- Stiffens the lower end of the sloping front deck on a robot's hull, so that the deck presses evenly on its gasket.
- Datum: the deck's underside and its centre line.
- The deck is 3 mm sheet, 451 mm wide. Two ribs, 5 mm thick and 40 mm deep, run down the slope under it, with inner faces at ±200.5 mm. They end 65 mm before the last two screws, which hold the deck at ±143 mm.
- The foam gasket along each edge is squeezed from 6 to 3.7 mm and lifts each rib's lower end with roughly 100 N.
- A cross wall stands 7 mm beyond the ribs' ends. Cables pass about 95 mm below the deck.
- Comes off with the deck; damp air.
- 10 a year.

Through the lengthwise ribs, the gasket lifts the deck outside the screws, 57 mm beyond them on each side. The bare sheet is too limp for that: a strip 100 mm wide and 3 mm thick would bend up by about 3.4 mm at the edges under that load, more than the 2.3 mm by which the foam is squeezed. The foam would push the sheet up and lose most of its squeeze.

A flat bar on edge cures it. At 5 by 40 mm its second moment of area is 26,700 mm⁴, and the same load bends its ends up by only 0.03 mm. The 65 mm of bare sheet between the bar and the screws gives more. Taken as a strip 100 mm wide at each screw, fixed at the bar, it bends by 100 × 65³ / (3 × 70,000 × 225) = 0.6 mm. The screws' pull also twists the bar between screw and rib. With a torsion constant of 1,540 mm⁴ it turns by 100 × 65 × 57 / (26,000 × 1,540) = 0.009 rad, which over 65 mm adds another 0.6 mm. That would be 1.2 mm under the full 100 N, but the foam pushes less as the sheet rises. Taking its push as proportional to its squeeze, the two balance at a lift of about 0.8 mm, and the foam keeps 1.5 mm of its 2.3 mm of squeeze.

It is 401 mm long and fits between the two lengthwise ribs, flush with their ends, so it stays clear of the wall. Depth and thickness match theirs, which makes a full-height corner weld and lets all three be cut from one sheet. I laser-cut it from the deck's own alloy, 5052, and weld it to the sheet and the ribs.

The model, in OpenSCAD:

```openscad
// Deck cross rib.

$fn = 96;

DECK_RIB = [5, 40];
DECK_RIB_Y = 200.5;

module block(x0, x1, y0, y1, z0, z1) {
    translate([x0, y0, z0])
        cube([x1 - x0, y1 - y0, z1 - z0]);
}

// carries the edge ribs' ends over to the two bow screws
module rib() {
    t = DECK_RIB[0];
    high = DECK_RIB[1];
    block(-t, 0, -DECK_RIB_Y, DECK_RIB_Y, -high, 0);
}

rib();
```
